- Lower half of a telephone handset. It rests in the cradle, carries both end caps and locks the cord in.
- Datum: middle of the underside, x lengthwise, z up.
- Cradle: saddles at x ±31, between horns 35.2 mm apart; a 6 mm sensing pin presses up in each.
- The upper half meets it at z 7.5 along the grip. Towards x ±49.8 the seam turns down, round a 15.5 mm radius, and reaches the cup rims at x ±50.8; beyond it the upper half forms the cups' walls. Its screw bosses end at (59, 0, 4.5), (83, −7.5, −1), (−59, 0, 4.5) and (−83, 7.5, −1), for 2.9 mm screws.
- Cup rims: centred at x ±72.5, z −19, tilted 15° to face the middle. Each cap has two 8 mm wide hooks, 20.2 mm either side of centre, that catch 2 mm above the rim plane.
- Cord: the upper half's end wall at x −94.2 has a 7.5 mm slot, open downward. The cord boot's neck ends at z −6.7.
- Wires pass into both caps.
- Load: 150 N, shared by the saddles.
- 20,000 a year.

Many small features in one visible shell call for an ABS injection moulding, with a 2.2 mm wall to the outside.

The underside is rounded across to a 30 mm radius, so its lowest line lies on the saddles and over the sensing pins. Two lips reach 2 mm past the seam inside the upper half and keep the edges in line.

Each cup has a 2 mm floor in its rim plane. Windows of 8.4 x 2.9 mm take the cap's hooks, two pegs centre the cap and 5 mm holes pass the wires. The four screws sit in 7 mm wells that open into the cups, so the caps hide them.

A tongue, 7.2 mm wide, rises at one end to z −6.7. It fills the slot in the upper half and shuts the cord boot in from below, with no extra piece. It is hollow, with 1.5 mm flanks, so that it doesn't sink.

The part in CadQuery (millimetres):

```python
"""Handset belly."""

from math import atan, cos, pi, radians, sin, tan
import cadquery as cq

WALL = 2.4
THIN = 2.0
CLEAR = 3.4
WELL = 7.0
SKIN = 2.2
GRIP_ROWS = [(-22, 17.1, 92, 99.5), (24, 16.3, 85, 88)]  # z, half width, x of the end's corners, x of its middle
BELLY_R, NECK_X, NECK_R = 30, 43.6, 8
SEAM_X, SEAM_Z, SEAM_R, SEAM_GAP = 49.8, 7.5, 15.5, 0.1
CUP_X, CUP_Z, CUP_TILT, CUP_R = 72.5, -19, 15, 28.5
CUP_FLAT = CUP_R - SKIN - 1.1  # where the belly's floor ends in a cup
CUP_ROWS = [(0, CUP_R, 0, 13), (9, 26.1, -1.1, 18), (18, 22.5, -2.3, 27), (25, 18.4, -3.7, 38), (29.5, 13.6, -5, 52)]  # height, radius, shift, lean
CATCH_W = 8
CATCH_Y = 20.2
CAP_PEG_Y = 24.1
EAR_WIRES_Y = -11
GRIP_SCREWS = [(s * x, s * y, z) for s in (-1, 1) for x, y, z in ((59, 0, 4.5), (83, -7.5, -1))]
CORD_X = -94.2
CORD_Z = -4
BOOT_D = 7.2
BOOT_NECK = 5.4
PORT_W = BOOT_D + 0.3
PORT_L = 26
TONGUE_Z, TONGUE_WALL = CORD_Z - BOOT_NECK / 2, 1.5  # the belly's hollow tongue closes the cord's slot in the upper half
CUPS = [
    cq.Location((0, 0, 0), (0, 0, 1), a) * cq.Location((CUP_X, 0, CUP_Z), (0, 1, 0), CUP_TILT)
    for a in (0, 180)
]


def peg(d, root, tip, taper=0.6):
    """A drafted pin, boss or hole along z, d across at its tip."""
    h = abs(tip - root)
    cone = cq.Solid.makeCone(
        d / 2 + h * tan(radians(taper)), d / 2, h, cq.Vector(0, 0, root), cq.Vector(0, 0, tip - root)
    )
    return cq.Workplane(obj=cone)


def pad(w, l, root, tip, taper=1):
    """A drafted block or pocket along z, w x l at its tip."""
    grow = abs(tip - root) * tan(radians(taper))
    return (
        cq.Workplane("XY", origin=(0, 0, root))
        .rect(w + 2 * grow, l + 2 * grow)
        .workplane(offset=tip - root)
        .rect(w, l)
        .loft(ruled=True)
    )


def mirrored(points):
    return [*points, *[(-x, y) for x, y in reversed(points)]]


def cup_point(cup, x, y, z=0):
    return (cup * cq.Location((x, y, z))).toTuple()[0]


def cup_edge(x, z=0):
    return cup_point(CUPS[0], x, 0, z)


def under_rims(z=0):
    """All that lies under the planes of both cup rims, raised by z."""
    points = mirrored([(p[0], p[2]) for p in (cup_edge(45, z), cup_edge(-40, z))])
    return cq.Workplane("XZ", origin=(0, 80, 0)).polyline(points).close().extrude(160)


def handset_form(t):
    """The handset without its caps as a solid, t under its skin.

    Its back, which the belly never reaches, is left flat.
    """
    neck = NECK_X + t
    lean = atan(1.5 / 30)
    reach = (NECK_R + t) * tan((pi / 2 - lean) / 2)  # from the neck's corner to the ends of its arc
    low_x, low_z = neck + reach * sin(lean), t - reach * cos(lean)
    path = (
        cq.Workplane("XZ")
        .moveTo(neck + 1.5, t - 30)
        .lineTo(low_x, low_z)
        .tangentArcPoint((neck - reach, t), relative=False)
        .lineTo(reach - neck, t)
        .tangentArcPoint((-low_x, low_z), relative=False)
        .lineTo(-neck - 1.5, t - 30)
        .wire()
    )
    r = BELLY_R - t
    half_w, rise = r * sin(radians(40)), r * (1 - cos(radians(40)))
    arch = (
        cq.Workplane(cq.Plane((neck + 1.5, 0, t - 30), (0, -1, 0), (-1.5, 0, 30)))
        .moveTo(-half_w, rise)
        .threePointArc((0, 0), (half_w, rise))
        .lineTo(half_w, -6 - t)
        .lineTo(-half_w, -6 - t)
        .close()
        .sweep(path, transition="transformed")
    )

    cup = cq.Solid.makeLoft(
        [
            cq.Wire.makeCircle(
                r - t * cos(radians(lean)),
                cq.Vector(shift, 0, z - t * sin(radians(lean))),
                cq.Vector(0, 0, 1),
            )
            for z, r, shift, lean in CUP_ROWS
        ]
    )

    plans = []
    for z, half, corner, end in GRIP_ROWS:
        x, y = corner - t, half - t
        plan = (
            cq.Workplane("XY", origin=(0, 0, z))
            .moveTo(-x, -y)
            .lineTo(x, -y)
            .threePointArc((end - t, 0), (x, y))
            .lineTo(-x, y)
            .threePointArc((t - end, 0), (-x, -y))
            .close()
            .val()
        )
        plans.append(plan.fillet2D(4 - t, plan.Vertices()))

    handset = (
        cq.Workplane(obj=cq.Solid.makeLoft(plans, True))
        .cut(arch)
        .cut(pad(2 * NECK_X - 7, 60, -30, -3.5, taper=0))
    )
    handset = (
        handset.edges()
        .filter(lambda e: abs(e.Center().y) > 10 and abs(e.Center().x) < 60 and -21 < e.Center().z < 10)
        .fillet(3 - t)
        .cut(under_rims(-t / 10))
    )
    for place in CUPS:
        handset = handset.union(cup.moved(place))
    return handset


def seam_form(gap=0):
    """All that lies under the seam between shell and belly."""
    return (
        cq.Workplane("XZ", origin=(0, 80, 0))
        .polyline(mirrored([(SEAM_X + 2 - gap, SEAM_Z - 40), (SEAM_X - gap, SEAM_Z)]))
        .close()
        .extrude(160)
        .edges("|Y")
        .edges(">Z")
        .fillet(SEAM_R)
    )


def tongue_form(t):
    """The belly's tongue, t inside its flanks and back; the handset's skin bounds it outside."""
    block = pad(12 - 2 * t, BOOT_D - 2 * t, CORD_Z - PORT_L, TONGUE_Z - (WALL if t else 0), taper=0.6)
    return block.translate((CORD_X + WALL - 6, 0, 0))


outside = handset_form(0)
inside = handset_form(SKIN)
mid_skin = handset_form(SKIN / 2)

belly = outside.intersect(seam_form(SEAM_GAP)).cut(inside.cut(under_rims(THIN)))

for cup in CUPS:  # floors of the cups
    belly = belly.union(peg(2 * (CUP_R - SKIN) - 2.6, 0, THIN, 22).val().moved(cup))

# flats that leave room for the gate's scar
belly = belly.intersect(pad(2 * cup_edge(CUP_FLAT)[0], 80, -30, SEAM_Z + 1, taper=0))

for x, y, z in GRIP_SCREWS:
    belly = belly.union(peg(WELL + 3, CUP_Z - 8, z).translate((x, y, 0)).cut(under_rims(1)))

for s in (-1, 1):  # lips inside the shell
    belly = belly.union(pad(56, 1.2, 4.2, SEAM_Z + 2).translate((0, s * 13.5, 0)).intersect(mid_skin))
    belly = belly.union(pad(56, 2, 4.2, SEAM_Z).translate((0, s * 14, 0)).intersect(mid_skin))

# the tongue shuts the cord boot in
port = peg(PORT_W, 12, 0, 3).rotate((0, 0, 0), (0, 1, 0), -90).translate((CORD_X, 0, CORD_Z))
belly = belly.union(tongue_form(0).intersect(outside).cut(port))

# the screw wells and the tongue's hollow, under the caps
for x, y, z in GRIP_SCREWS:
    belly = belly.cut(peg(WELL, CUP_Z - 8, z - WALL).translate((x, y, 0)))
    belly = belly.cut(peg(CLEAR, z - WALL, z).translate((x, y, 0)))
belly = belly.cut(tongue_form(TONGUE_WALL).intersect(inside))

for cup in CUPS:
    for s in (-1, 1):  # pegs that centre the cap, and windows for its hooks
        cap_peg = peg(4, 1, -2.5).translate(cup_point(cup, 0, s * CAP_PEG_Y))
        belly = belly.union(cap_peg.intersect(under_rims()))
        window = pad(CATCH_W + 0.4, 2.9, 4, -3)
        belly = belly.cut(window.translate(cup_point(cup, 0, s * (CATCH_Y - 1.4), THIN / 2)))
    for y in (0, EAR_WIRES_Y):  # wire holes
        belly = belly.cut(peg(5, 4, -2).translate(cup_point(cup, 0, y)))

result = belly
```
